- Two neighbouring finger sleeves on a hand prosthesis must brace each other. This part joins the ring finger's sleeve to a strip that comes from the little finger's.
- Datum: the M1.4 screw that comes down through the ring finger's sleeve; distances run outward along the strip.
- The sleeve's floor is flat underneath, from about 4.7 mm inward of the screw to 2.1 mm outward.
- The strip's underside is level with the floor. The strip is 5 mm wide and starts at 3.6 mm. An M1.4 screw comes down through its slot at 6 mm, with 0.6 mm of travel each way.
- Worst load: 20 N down at the strip's far end, 21 mm from the datum.
- The angle between the sleeves varies with fitting.
- Sweat and felt around it. 100 a year.

The load wants to tip the part about the sleeve's screw, so it needs a bearing on either side of its screws. It is a flat bar 13.6 mm long. A heel reaches 4.4 mm inward under the floor, and a toe runs 3.2 mm past the strip's screw. Both press on flat faces, so the screws are only pulled.

Bending is worst at the first hole: 20 × 21 = 420 N mm. The bar is 5 mm wide and 1.5 mm thick, which leaves 3.6 mm beside the thread and gives about 310 MPa. Spring steel 301 yields at 1100 MPa and stands sweat once passivated.

The two holes, 6 mm apart, are tapped M1.4 with five turns each. Until both screws are tight the bar can swing on them, so it takes up the angle between the sleeves. The ends narrow to 3.6 mm. It is a laser blank, tapped in a jig, with no bends.

The part in OpenSCAD (millimetres):

```openscad
// Cross link. Until its two screws are tight it swings on them, so the strip follows either sleeve's setting and takes up the errors of forming.

$fn = 96;

THREAD = 1.4;
CLEAR = 1.5;
FLOOR_T = 1.5;
CROSS_W = 5;
CROSS_FIRST = 6;
CROSS_HEEL = 4.4;
CROSS_TOE = 3.2;
CROSS_END_W = 3.6;
eps = 0.01;

function unit(v) = v / norm(v);
function xy(corner) = [corner[0], corner[1]];

// The outline through convex corners [x, y, radius], listed clockwise.
function rounded(corners) = [
    for (i = [0 : len(corners) - 1])
        let (
            n = len(corners),
            at = xy(corners[i]),
            radius = corners[i][2],
            back = unit(xy(corners[(i + n - 1) % n]) - at),
            on = unit(xy(corners[(i + 1) % n]) - at),
            half = acos(back * on) / 2,
            inward = unit(back + on),
            centre = at + inward * radius / sin(half),
            middle = atan2(-inward[1], -inward[0]),
            turn = 180 - 2 * half,
            steps = ceil(turn * $fn / 360)
        )
        for (k = [0 : steps])
            let (a = middle + turn * (0.5 - k / steps))
            centre + radius * [cos(a), sin(a)]
];

// Its heel bears on the whole width of the sleeve's floor and its toe under the strip, so each screw is only pulled.
module cross_link_outline() {
    side = [
        [-CROSS_HEEL, CROSS_END_W / 2, 1],
        [-CLEAR, CROSS_W / 2, 3],
        [CROSS_FIRST, CROSS_W / 2, 3],
        [CROSS_FIRST + CROSS_TOE, CROSS_END_W / 2, 1]
    ];
    other_side = [for (i = [len(side) - 1 : -1 : 0]) [side[i][0], -side[i][1], side[i][2]]];
    polygon(rounded(concat(side, other_side)));
}

difference() {
    linear_extrude(height = FLOOR_T)
        cross_link_outline();
    for (x = [0, CROSS_FIRST])
        translate([x, 0, -eps])
            cylinder(r = THREAD / 2, h = FLOOR_T + 2 * eps);
}
```
